- Horizontal arm of a laboratory probe stand. It slides through a clamp on an upright and carries a probe holder at one end.
- Clamp: 6.2 mm bore, 19 mm long, centred on the upright's axis along the arm. A screw presses on the arm anywhere along it.
- Holder: fixed for good on the arm's end, in a 6.1 mm seat 15 mm deep. The probe hangs 9 mm beyond that end.
- The probe must reach 135 mm from the upright's axis with the clamp's whole bore still filled.
- A 3 N knock at the probe must not bend it.
- Steam, splashes and 70% ethanol.
- Quantity: 4,000 a year.

Bore and seat call for a 6 mm rod, and that is a stock size of bright bar. Steam and ethanol make it stainless; 303 machines easily, and the bar's drawn surface already slides well, so only the ends are worked.

Length follows from reach. At 135 mm the arm's outer end is 126 mm from the upright's axis, and the clamp's bore runs 9.5 mm past the axis on the other side. That needs 135.5 mm. I make it 150 mm, which allows 149.5 mm of reach with the bore filled.

At that reach the probe hangs 140 mm from the clamp's face. A 3 N knock gives 420 N mm, and on a 6 mm rod (21.2 mm³) that is 20 MPa, so it springs back.

Both ends have a 0.6 mm chamfer, which leads the arm into the clamp and leaves no sharp edge for hands.

The model, in CadQuery:

```python
"""Arm, drawn standing on one end: z = 0 is that end, not the upright's axis."""

import cadquery as cq

ARM_D = 6
ARM_L = 150

r = ARM_D / 2

result = cq.Workplane("XY").circle(r).extrude(ARM_L).faces("<Z or >Z").chamfer(0.6)
```
